- One of two frames that carry a palletising robot's mounting plate. Datum: the level of the feet, and the cell's middle.
- Feet: two pads, each reaching from 288 to 390 mm off the middle.
- Plate: 610 wide, its underside 1,040 mm above the feet.
- Between the legs pass two cable trays, out to 285 mm either side and 36 mm high, and the robot's cables, within 160 mm of the middle at 550 mm high.
- A skirt joins the two frames on each side, under the plate.
- Emergency stop: 22 kN up or down on one leg; separately, 6.4 kN sideways at the plate.
- Wet hall. 80 a year.

Sideways force decides the shape. A flat plate with an arch makes a stiff portal, and folding back its outer edges turns each leg into an angle. One laser-cut, folded sheet of 8 mm stainless 304 does this without built-up legs.

The legs lean 4.7°, from 385 mm off the middle at the feet to 300 at the head, so they meet both the pads and the narrower plate. Each is 88 mm wide with a 72 mm flange. Their inner edges stand at 297 mm at the feet, and lean in to 9 mm from the trays' upper edges. The arch rises to 690 mm, over the cables, and leaves a band 350 mm deep under the plate.

With both ends welded, each leg bends under 3.2 kN x 0.69 / 2 = 1.1 kN m. Its section modulus of about 15,300 mm³ makes that 72 MPa. The 22 kN adds 18 along the leg. As the leg leans 56 mm over that height, it also adds up to 22 kN x 0.056 / 2 = 0.62 kN m, or 40 MPa. Even together that is 130 MPa, against a yield of about 210.

The model, in CadQuery:

```python
"""Trestle."""

import math
import cadquery as cq

BEND_RADIUS = {2: 2, 3: 4, 4: 6, 5: 8, 8: 12}  # sheet thickness: inside radius
PEDESTAL_TOP = 1200
FOOT_PLATE = 8
SPINE_HEIGHT = 120
SPINE_TOP = FOOT_PLATE + SPINE_HEIGHT
PLATE_THICKNESS = 20
TRESTLE_SHEET = 8
TRESTLE_FLANGE = 72
TRESTLE_HALF = (385, 300)
TRESTLE_LEG = 88
TRESTLE_ARCH = 830
TRESTLE_SHOE = (102, TRESTLE_FLANGE + 30, 12)  # the pad under each foot: width, depth, thickness
TRESTLE_FOOT = SPINE_TOP + TRESTLE_SHOE[2]
TRESTLE_HEIGHT = PEDESTAL_TOP - PLATE_THICKNESS - TRESTLE_FOOT
TRESTLE_LEAN = math.degrees(math.atan((TRESTLE_HALF[0] - TRESTLE_HALF[1]) / TRESTLE_HEIGHT))


def mirrored(half):
    """The whole outline from its right half."""
    return half + [(-x, y) for x, y in reversed(half)]


def make_trestle():
    """x across, y up from the feet, z toward the other frame."""
    (foot, head), lean = TRESTLE_HALF, math.radians(TRESTLE_LEAN)
    inner = BEND_RADIUS[TRESTLE_SHEET]
    outer = inner + TRESTLE_SHEET
    bend = outer / math.cos(lean)
    edge = cq.Plane(
        origin=(foot, 0, 0),
        xDir=(-math.cos(lean), -math.sin(lean), 0),
        normal=(-math.sin(lean), math.cos(lean), 0),
    )
    flange = (
        cq.Workplane(edge)
        .workplane(offset=5)
        .moveTo(0, TRESTLE_FLANGE)
        .lineTo(0, outer)
        .tangentArcPoint((outer, 0), relative=False)
        .lineTo(40, 0)
        .lineTo(40, TRESTLE_SHEET)
        .lineTo(outer, TRESTLE_SHEET)
        .tangentArcPoint((TRESTLE_SHEET, outer), relative=False)
        .lineTo(TRESTLE_SHEET, TRESTLE_FLANGE)
        .close()
        .extrude(TRESTLE_HEIGHT - 2 - 5)
    )
    # the flange stands on the shoe too
    low = TRESTLE_SHEET * math.tan(lean)
    stand = (
        cq.Workplane(edge)
        .workplane(offset=low)
        .moveTo(TRESTLE_SHEET / 2, (outer + 2 + TRESTLE_FLANGE) / 2)
        .rect(TRESTLE_SHEET, TRESTLE_FLANGE - outer - 2)
        .extrude(5 - low)
    )
    flange = flange.union(stand)

    arch = TRESTLE_ARCH - TRESTLE_FOOT
    knee = foot - TRESTLE_LEG - (arch - 70) * math.tan(lean)
    web = (
        cq.Workplane("XY")
        .polyline(mirrored([
            (knee - 70, arch),
            (knee, arch - 70),
            (foot - TRESTLE_LEG, 0),
            (foot - bend, 0),
            (head - bend, TRESTLE_HEIGHT),
        ]))
        .close()
        .extrude(TRESTLE_SHEET)
        .edges("|Z")
        .edges(cq.selectors.BoxSelector((-foot, arch - 71, -1), (foot, arch + 1, TRESTLE_SHEET + 1)))
        .fillet(40)
    )
    return web.union(flange).union(flange.mirror("YZ"))


result = make_trestle()
```
